An outdoor transformer's oil tank needs a rear wall, 1,000 a year, that stands on the concrete pad and holds 55 kPa in the pressure test. It fits inside a shell 992 mm wide with 46 mm top corners, under a cover at z 756 (z from the pad, x from the middle), and is welded to a floor at z 26 to 30 and to two upright ribs at x ±170. Under the floor, four supports run front to back at x ±98 and ±294, with feet reaching outward to ±144 and ±340, and each of the five bays they form must drain and dry through this wall.

The widest panel lies between the two ribs. As a clamped strip it sees 0.055 × 340²/(2 × 4²) = 199 MPa at 4 mm. At 3 mm it would see 353 MPa, which is the yield of S355 with nothing in hand, so the plate is 4 mm S355.

It is a flat laser-cut blank, 992 × 756, with 46 mm corners to follow the shell. It runs down past the floor to the pad and so closes the bays from behind. Five half-round notches of 6 mm radius in the bottom edge let water out and air in. They sit at x 0, ±196 and ±392, one to each bay and clear of the supports' feet. Cut in the edge, they drain at pad level, where a hole higher up would leave a puddle. The plate is powder coated after welding.

The part in CadQuery (millimetres):

```python
"""Back plate, drawn lying flat: x from the tank's middle, y up from the pad (the tank's z), inner face at z = 0."""

import cadquery as cq

TANK_W = 1000
TANK_H = 760
SHOULDER_R = 50
WALL = 4
SKID_PITCH = 196
WEEP_D = 12


def arch(inset, bottom):
    """The tank's outline seen from the front, drawn in by inset and cut off at bottom."""
    height = TANK_H - inset - bottom
    return (
        cq.Sketch()
        .push([(0, bottom + height / 2)])
        .rect(TANK_W - 2 * inset, height)
        .reset()
        .vertices(">Y")
        .fillet(SHOULDER_R - inset)
        .reset()
    )


plate = (
    cq.Workplane("XY")
    .placeSketch(arch(WALL, 0))
    .extrude(-WALL)
)
plate = (
    plate.rarray(SKID_PITCH, 1, 5, 1)
    .circle(WEEP_D / 2)
    .cutBlind(-WALL)  # drains and airs each bay under the floor
)

result = plate
```
